A rubber wiper, 590 long and 10 thick, hangs behind the steel skirt of a crawler's hood. Design the strip that clamps it; 60 a year.

Six M6 x 20 screws, 110 mm apart, pass through strip and rubber into tapped holes in the 6 mm skirt, 25 above the floor. The thread should be used in full. The skirt's lower edge is 15 above the floor, and a welded plate juts out at 40. The rubber should be squeezed by 1 mm along its whole length, which takes about 10 N per mm. Below the skirt's edge the wiper must bend freely. Stones and grit scrape past, and the strip comes off whenever the wiper is changed.

The screw sets the thickness: 20 mm less 6 of thread and 9 of squeezed rubber leaves 5. That is also stiff enough. In the end spans, which are the worst, 10 N/mm over 110 mm bends a strip of 20 x 5 by about 0.18 mm, small against the 1 mm squeeze. Beside a screw hole 13.4 mm of width is left, and 10 × 110² / 8 = 15 N m gives at most 270 MPa there.

With a height of 20, centred on the screws, its lower edge is level with the skirt's, so the rubber is held to the same line on both faces and is free below. Above, 5 mm remain to the welded plate.

S355 stays below its yield at 270 MPa. The strip is laser-cut at 590 with six 6.6 holes. Corners of radius 3 and a 0.4 chamfer on the edges spare the rubber and the hands that change it. The model draws these edges sharp, so the chamfer must be made after cutting and before painting. It is painted against rust.

The model, in build123d:

```python
"""Clamp strip, drawn lying flat: +y is up when fitted, y = 0 is the line of the screws, 25 above the floor, and z = 0 is the face on the rubber."""

from build123d import *

CLEAR = {3: 3.4, 4: 4.5, 6: 6.6, 8: 9, 10: 11, 12: 13.5}
SCRAPER_L = 590
STRIP_H = 20
STRIP_T = 5
SCRAPER_SCREWS = [(k * 110 - 275, 0) for k in range(6)]


def holes(spots, d):
    """Round holes in the sketch being drawn."""
    with Locations(*spots):
        Circle(d / 2, mode=Mode.SUBTRACT)


with BuildPart() as strip:
    with BuildSketch():
        RectangleRounded(SCRAPER_L, STRIP_H, 3)
        holes(SCRAPER_SCREWS, CLEAR[6])
    extrude(amount=STRIP_T)

result = strip.part
```
